- The axle on which the wooden grip of a hand crank spins.
- Datum: the crank's outer face. The crank is 15 mm thick there, with an 8.1 mm hole and a 15 mm boss on the far side.
- The grip with its metal end cap is 81 mm long, has a 10.5 mm bore and is about 14 mm across at its free end. It must spin freely and never come off.
- In a jam the hand pushes sideways with 150 N at the grip's middle, 41 mm from the datum.
- The free end rubs against the user's palm.
- Never taken apart. 5,000 a year.

The pin must hold a bending load and be fastened for life without a thread that could work loose. Soft C10C wire can be headed at one end and riveted at the other.

The shank is 10 mm in diameter, which gives the grip 0.5 mm of play. It is 82 mm long, 1 mm more than the grip, so riveting can't pinch it. A shoulder stops on the crank's face, and an 8 mm tenon passes through the hole. Its end is peened into a dome 11.5 mm wide on the boss.

The tenon is the weakest section: 150 N × 41 mm = 6.2 N m over 50 mm³, or 122 MPa. That is below the yield of soft steel.

The outer head is 13 mm across, wider than the bore and narrower than the grip's end, with a low crown for the palm. The pin is blackened.

The model, in FreeCAD:

```python
"""Grip pin."""

import math

import FreeCAD as App
import Part
from FreeCAD import Vector

ARM_HIGH = 34.5
END_T = 12
END_BOSS_H = 3
GRIP_L = 81
PIN_HEAD_D, PIN_HEAD_H, PIN_TAIL_D, PIN_TAIL_H = 13, 3, 11.5, 2.5
GRIP_PLAY = 0.5
PIN_D = 10
PIN_TENON_D = 8
END_TOP = ARM_HIGH + END_T / 2
END_BOTTOM = END_TOP - END_T - END_BOSS_H
PIN_TENON_L, PIN_L = END_TOP - END_BOTTOM, GRIP_L + 2 * GRIP_PLAY

# The peened tail is a spherical cap
TAIL_END = -PIN_TENON_L - PIN_TAIL_H
TAIL_R = ((PIN_TAIL_D / 2) ** 2 + PIN_TAIL_H**2) / (2 * PIN_TAIL_H)
TAIL_MID = math.asin(PIN_TAIL_D / 2 / TAIL_R) / 2

# The head's cone runs into its flat crown with a rounding
CROWN_R = 6
CROWN_Z = PIN_L + PIN_HEAD_H
CROWN_ANGLE = math.atan2(PIN_HEAD_H - 1, PIN_HEAD_D / 2 - PIN_D / 4)
CROWN_SETBACK = CROWN_R * math.tan(CROWN_ANGLE / 2)

# From the peened tail to the crown of the head; the shoulder is at z = 0.
tail_start = Vector(0, 0, TAIL_END)
tail_rim = Vector(PIN_TAIL_D / 2, 0, -PIN_TENON_L)
tail = Part.Arc(
    tail_start,
    Vector(
        TAIL_R * math.sin(TAIL_MID),
        0,
        TAIL_END + TAIL_R * (1 - math.cos(TAIL_MID)),
    ),
    tail_rim,
).toShape()

crown_start = Vector(
    PIN_D / 4 + CROWN_SETBACK * math.cos(CROWN_ANGLE),
    0,
    CROWN_Z - CROWN_SETBACK * math.sin(CROWN_ANGLE),
)
crown_end = Vector(PIN_D / 4 - CROWN_SETBACK, 0, CROWN_Z)
side = Part.makePolygon([
    tail_rim,
    Vector(PIN_TENON_D / 2, 0, -PIN_TENON_L),
    Vector(PIN_TENON_D / 2, 0, 0),
    Vector(PIN_D / 2, 0, 0),
    Vector(PIN_D / 2, 0, PIN_L),
    Vector(PIN_HEAD_D / 2, 0, PIN_L),
    Vector(PIN_HEAD_D / 2, 0, PIN_L + 1),
    crown_start,
])
crown = Part.Arc(
    crown_start,
    Vector(
        crown_end.x + CROWN_R * math.sin(CROWN_ANGLE / 2),
        0,
        CROWN_Z - CROWN_R * (1 - math.cos(CROWN_ANGLE / 2)),
    ),
    crown_end,
).toShape()
top_and_axis = Part.makePolygon([crown_end, Vector(0, 0, CROWN_Z), tail_start])

profile = Part.Wire([tail] + side.Edges + [crown] + top_and_axis.Edges)
result = Part.Face(profile).revolve(Vector(0, 0, 0), Vector(0, 0, 1), 360)
Part.show(result)
```
